- Job: drives a gripper's wedge rod both ways, 7.68 mm, on air of up to 0.7 MPa.
- Datum: the cylinder's end wall, measured downward with the piston resting on it.
- Cylinder: 50 mm bore, anodised. A rod-bearing boss 27 across hangs from the wall to 10.
- Air enters above the piston through a 2.2 mm drilling centred at 1.3.
- Rod: 15.95 across, ends at 15.3, tapped M6 for a countersunk bolt.
- Lower stop: a flat ring, 36 to 42 across, at 20.18. Inside it a 45° recess narrows to 20.5 across, 7.7 deep.
- Carries an X-ring of 2.62 cord, a guide ring 1.5 × 2.5, an O-ring 15.5 × 1.5 round the rod, and two magnet halves (49 outside, 36 inside, 2.5 high), glued in, as they push each other apart toward the bore.
- Force: 1,374 N away from the cap, 1,234 N toward it.
- One per gripper, 600 a year.

The bearing boss takes up the middle of the cylinder, so the piston is a dish round it: a 28 mm nest above and a 45° cone below that dips into the cap's recess. The cone makes room for the 5 mm rod pilot and the bolt's countersink.

Everything is round, so it is turned from 6061-T6 in two chuckings and anodised. Aluminium keeps the moving mass low and lets the magnet's field through.

The body of the piston is 49.7 mm across and stays off the bore; only guide ring and seal touch it. The seal's groove is 45.4 mm across, which leaves 2.3 mm for a 2.62 mm cord, a squeeze of 12 percent.

The magnet sits in a groove near the top. The flange above it is only 47.5 mm across, so air from the drilling can pass. A 36 mm hub stands 0.5 mm higher than the flange and lands on the wall, which keeps a gap open for that air.

The part in build123d (millimetres):

```python
"""Piston. Its origin is on the axis, in the plane of the rim's underside, 12.5 below the cylinder's end wall; Z points up.
BORE_TOP, BEARING_Z and PISTON_Z are heights above the gripper's rear face."""

from build123d import *

BORE = 50
ROD_D = 16
EDGE = 0.4
MOUTH = 0.2  # chamfer at the lower outer edge of the rim
BORE_TOP = 32.5
BEARING_D = 27
BEARING_Z = 22.5
PISTON_H, PISTON_RIM_H = 12.5, 12
PISTON_HUB_D, PISTON_PLAY = 36, 0.3
PISTON_FLANGE_D = 47.5  # lets the air from the upper port pass
PISTON_Z = BORE_TOP - PISTON_H
BAND_GROOVE_D, BAND_GROOVE_W, BAND_GROOVE_Z = 46.9, 2.6, 1  # for the guide ring
SEAL_GROOVE_D, SEAL_GROOVE_W, SEAL_GROOVE_Z = 45.4, 3.1, 4.5  # squeezes the X-ring by 12 percent
MAGNET_Z, MAGNET_PLAY = 8.5, 0.1
SIDE_GAP, END_GAP = 0.5, 0.3  # where rod bearing, piston and cap nest in each other
NEST_D, NEST_Z = BEARING_D + 2 * SIDE_GAP, BEARING_Z - PISTON_Z - END_GAP  # room for the rod bearing
CONE_D, CONE_H = 20, 7.4  # under the nest, at 45 degrees
PILOT_DEPTH = 5
PILOT_GROOVE_D, PILOT_GROOVE_W, PILOT_GROOVE_Z = 18.3, 2.1, NEST_Z - 3.5  # for the O-ring round the rod's end
BOLT_HOLE_D, BOLT_SINK_D = 6.6, 13.6  # for ISO 10642 M6
MAGNET_ID = 36
MAGNET_H = 2.5


def piston_outside():
    """Radius and height of the piston's outside, from its cone up; grooves come later."""
    r = (BORE - PISTON_PLAY) / 2
    return [(CONE_D / 2, -CONE_H), (CONE_D / 2 + CONE_H, 0), (r - MOUTH, 0), (r, MOUTH), (r, MAGNET_Z), (PISTON_FLANGE_D / 2, MAGNET_Z),
            (PISTON_FLANGE_D / 2, PISTON_RIM_H - EDGE), (PISTON_FLANGE_D / 2 - EDGE, PISTON_RIM_H),
            (PISTON_HUB_D / 2, PISTON_RIM_H), (PISTON_HUB_D / 2, PISTON_H)]


def piston_inside():
    """Radius and height of the nest and the rod's pilot, from the top down; the groove comes later."""
    floor = NEST_Z - PILOT_DEPTH
    return [(NEST_D / 2 + EDGE, PISTON_H), (NEST_D / 2, PISTON_H - EDGE), (NEST_D / 2, NEST_Z),
            (ROD_D / 2 + EDGE, NEST_Z), (ROD_D / 2, NEST_Z - EDGE), (ROD_D / 2, floor), (BOLT_HOLE_D / 2, floor)]


with BuildPart() as piston:
    with BuildSketch(Plane.XZ):
        Polygon(*piston_outside(), *piston_inside(), (BOLT_HOLE_D / 2, (BOLT_SINK_D - BOLT_HOLE_D) / 2 - CONE_H), (BOLT_SINK_D / 2, -CONE_H), align=None)
        with Locations((BAND_GROOVE_D / 2, BAND_GROOVE_Z)):
            Rectangle(BORE, BAND_GROOVE_W, align=Align.MIN, mode=Mode.SUBTRACT)
        with Locations((SEAL_GROOVE_D / 2, SEAL_GROOVE_Z)):
            Rectangle(BORE, SEAL_GROOVE_W, align=Align.MIN, mode=Mode.SUBTRACT)
        with Locations((MAGNET_ID / 2 - MAGNET_PLAY / 2, MAGNET_Z)):
            Rectangle(BORE, MAGNET_H + MAGNET_PLAY, align=Align.MIN, mode=Mode.SUBTRACT)
        with Locations((0, PILOT_GROOVE_Z)):
            Rectangle(PILOT_GROOVE_D / 2, PILOT_GROOVE_W, align=Align.MIN, mode=Mode.SUBTRACT)
    revolve(axis=Axis.Z)

result = piston.part
```
